A drone's parachute is thrown out of an upright cylinder by a gas-driven piston; you design the cylinder. Heights are from the deck it stands on.

Inside at the bottom is a round base, 97.3 mm across and 41 mm high, with pilot holes for four 2.9 mm tapping screws at 14 mm height, at 45° to the aircraft's axes. The base's top 4 mm taper to 95.9 mm across. A fixed bulkhead has an O-ring at 44 mm, and the piston's ring starts at 53 mm. Both rings are 2.5 mm cord on a 92.6 mm groove floor and want about 12 % squeeze. The piston needs at least 60 mm of sealed stroke, driven by 16 g of carbon dioxide.

The lid rests on the rim at 156 mm. Its skirt grips a 100 mm outside diameter and reaches 26 mm down. Four 2.5 mm cords leave at the back, below the skirt. A 12 mm button recess sits in front at 15 mm, and a 4 mm pin enters from the left at 32.3 mm, 6 mm forward of centre. Five a year.

The rings fix the bore: 12 % squeeze of a 2.5 mm cord on a 92.6 mm floor means 97 mm. With the lid's 100 mm outside, the wall is 1.5 mm. If all the gas is out by the end of the sealed stroke, it stands at about 1.8 MPa, and the hoop stress is 1.8 x 48.5 / 1.5 = 58 MPa. G10 tube bears that and is light. A jammed piston would see more, and needs a test.

Only the stretch from 40 to 118 mm keeps the 97 mm bore, which gives 65 mm of sealed stroke. Above and below I turn it out to 97.8 mm. The rings are 97.6 mm across when free, so they pass the holes and the cord slot without being cut. Tapers 1.5 mm long lead them into the bore.

The cord slot is 6 mm wide and 34 mm deep from the rim, so 8 mm stay open below the lid's skirt.

The part in build123d (millimetres):

```python
"""Canister."""

import math
from build123d import *

TAPPING_CLEAR = 3.2
CANISTER_D = 100
CANISTER_WALL = 1.5
CANISTER_H = 156
CANISTER_SCREW_Z = 14
BUTTON_Z = 15
BRIDLE_SLOT = (6, 34)
CANISTER_BORE = CANISTER_D - 2 * CANISTER_WALL
RELIEF_D, SEAL_BORE, RING_LEAD_IN, RIM_CHAMFER = 97.8, (40, 118), 1.5, 0.4  # the rings pass holes and slot untouched, and enter the bore at 15 degrees
BUTTON_WAY = 12
COCKED_Z = 30
SAFETY_D = 4
SAFETY_Y = -6
SAFETY_GAP = 0.3
SAFETY_Z = COCKED_Z + SAFETY_GAP + SAFETY_D / 2
X = Vector(1, 0, 0)
Y = Vector(0, 1, 0)


def polar(radius, degrees):
    return radius * math.cos(math.radians(degrees)), radius * math.sin(math.radians(degrees))


def facing(point, way):
    """The place at a point whose z runs that way."""
    return Plane(point, z_dir=way).location


CANISTER_SCREW_ANGLES = (45, 135, 225, 315)

outside, bore, relief, (low, high) = CANISTER_D / 2, CANISTER_BORE / 2, RELIEF_D / 2, SEAL_BORE
with BuildPart() as part:
    with BuildSketch(Plane.XZ):
        Polygon((relief, 0), (outside, 0), (outside, CANISTER_H - RING_LEAD_IN), (outside - RIM_CHAMFER, CANISTER_H), (relief, CANISTER_H),
                (relief, high + RING_LEAD_IN), (bore, high), (bore, low), (relief, low - RING_LEAD_IN), align=None)
    revolve(axis=Axis.Z)
    with Locations(*[facing((*polar(outside, a), CANISTER_SCREW_Z), (*polar(1, a), 0)) for a in CANISTER_SCREW_ANGLES]):
        Hole(TAPPING_CLEAR / 2, 5)
    with Locations(facing((0, -outside, BUTTON_Z), -Y)):
        Hole(BUTTON_WAY / 2, 5)
    with Locations(facing((outside, SAFETY_Y, SAFETY_Z), X)):
        Hole(SAFETY_D / 2 + 0.5, 5)
    with BuildSketch(Plane.XZ), Locations((0, CANISTER_H)):
        SlotOverall(2 * BRIDLE_SLOT[1], BRIDLE_SLOT[0], rotation=90)  # the bridle leaves at the back
    extrude(amount=-CANISTER_D, mode=Mode.SUBTRACT)

result = part.part
```
